Customers bolt their busbars to this piece at the back of a 1600 A circuit breaker. Some bars lie flat and some stand on edge, and one design must serve both.

On the breaker's side it bears on the end of a 40 mm square copper conductor, our datum, with four M6 threads on a 28.4 mm square round its axis. The screws clamp with 6 kN each; head and washer stand 7.5 mm high, and the washer is 12 mm across. On the other side comes a busbar 50 mm wide with two M12 bolts, 20 and 60 mm from its end.

Poles are 70 mm apart and need at least 14 mm of air between them. Nothing may reach more than 140 mm behind the datum. A short circuit pushes the piece sideways with 5.2 kN, 32.5 mm behind the datum. Indoors, up to 40 °C. Yearly need: 24,000.

Because the four screws form a square, the adapter can be turned by 90 degrees for bars on edge. In either position a pulled screw sees 5200 x 32.5 / (2 x 28.4) = 3.0 kN, half its preload.

The shape is a base 10 mm thick with a pad 50 x 16 mm standing on it. At 24,000 a year I drop-forge it from copper bar, with 3 degrees of draft round the rim. The three contact faces are milled, and so are the two shoulders under the washers, sharp into the pad's root: as forged, their draft would tilt the screw heads and the root's radius would lift the washers. The whole is silver-plated.

The pad carries 1600 / 800 = 2 A/mm², and about 2.8 beside an M12 hole. Turned on edge, it bends over its thin side: 5200 x 22.5 / (50 x 16² / 6) = 55 MPa at the root. It clears the washers by 0.2 mm.

Its length of 88 mm keeps the busbar's end 0.5 mm clear of the screw heads. Pads 50 mm wide leave 20 mm between poles.

CAD program (build123d, mm):

```python
"""Terminal adapter."""

from build123d import *

CUT, ADD = Mode.SUBTRACT, Mode.ADD
SIDES = (-1, 1)
BAR = 40
ADAPTER_SCREWS = [(a * 14.2, b * 14.2) for a in SIDES for b in SIDES]  # a square, so that an adapter can be turned upright
PAD_W, PAD_T, PAD_L, ADAPTER_BASE, FORGE_DRAFT = 50, 16, 88, 10, 3  # the busbar's lap of 80 ends short of the screw heads
PAD_HOLE, PAD_HOLES = 13.5, (20, 60)  # bar end 50 to DIN 43673: two M12 in line, from the pad's end


def outline(*corners):
    """A face through corners (x, y); a corner (x, y, r) is rounded."""
    corners = [(c.X, c.Y) if isinstance(c, Vector) else c for c in corners]
    if sum(a[0] * b[1] - a[1] * b[0] for a, b in zip(corners, corners[1:] + corners[:1])) < 0:
        corners.reverse()
    with BuildSketch() as sketch:
        Polygon(*[c[:2] for c in corners], align=None)
        for x, y, r in (c for c in corners if len(c) == 3 and c[2]):
            fillet(sketch.vertices().sort_by_distance((x, y, 0))[0], r)
    return sketch.face()


def symmetric(*corners):
    """An outline from its right half."""
    return outline(*corners, *[(-c[0], *c[1:]) for c in reversed(corners) if c[0]])


def disc(at, d):
    return Pos(Vector(at)) * Face(Wire.make_circle(d / 2))


def prism(plane, faces, depth, draft=0, mode=ADD):
    """In a part: extrudes faces from a plane; with draft they narrow on the way."""
    faces = [plane * f for f in (faces if isinstance(faces, list) else faces.faces())]
    way = plane.z_dir * (1 if depth > 0 else -1)
    return extrude([f if f.normal_at().dot(way) > 0 else -f for f in faces], abs(depth), taper=draft, mode=mode)


def along_x(faces, x0, x1, draft=0, mode=ADD):
    """Faces in (y, z)."""
    return prism(Plane.YZ.offset(x0), faces, x1 - x0, draft, mode)


def along_y(faces, y0, y1, draft=0, mode=ADD):
    """Faces in (x, z)."""
    return prism(Plane.XZ.offset(-y0), faces, y0 - y1, draft, mode)


def along_z(faces, z0, z1, draft=0, mode=ADD):
    """Faces in (x, y)."""
    return prism(Plane.XY.offset(z0), faces, z1 - z0, draft, mode)


def adapter_body(stock):
    """In a part: base and pad, with the forging's draft round the rim; stock is left on the faces that are milled."""
    end, root, flank = ADAPTER_BASE + PAD_L, ADAPTER_BASE + stock, PAD_T / 2 + stock
    half = [(-2 * stock, BAR / 2), (root, BAR / 2, stock), (root + stock, flank, 3 * stock), (end, flank)]
    along_x(outline(*half, *[(c[0], -c[1], *c[2:]) for c in reversed(half)]), -PAD_W / 2, PAD_W / 2)
    rim = symmetric((PAD_W / 2, -2), (PAD_W / 2, end, 3))
    extrude(rim, BAR / 2, both=True, taper=FORGE_DRAFT, mode=Mode.INTERSECT)


with BuildPart() as adapter:
    adapter_body(0)
    along_y([disc(p, 6.6) for p in ADAPTER_SCREWS], 0, ADAPTER_BASE, mode=CUT)
    along_z([disc((0, ADAPTER_BASE + PAD_L - y), PAD_HOLE) for y in PAD_HOLES], -PAD_T / 2, PAD_T / 2, mode=CUT)

result = adapter.part
```
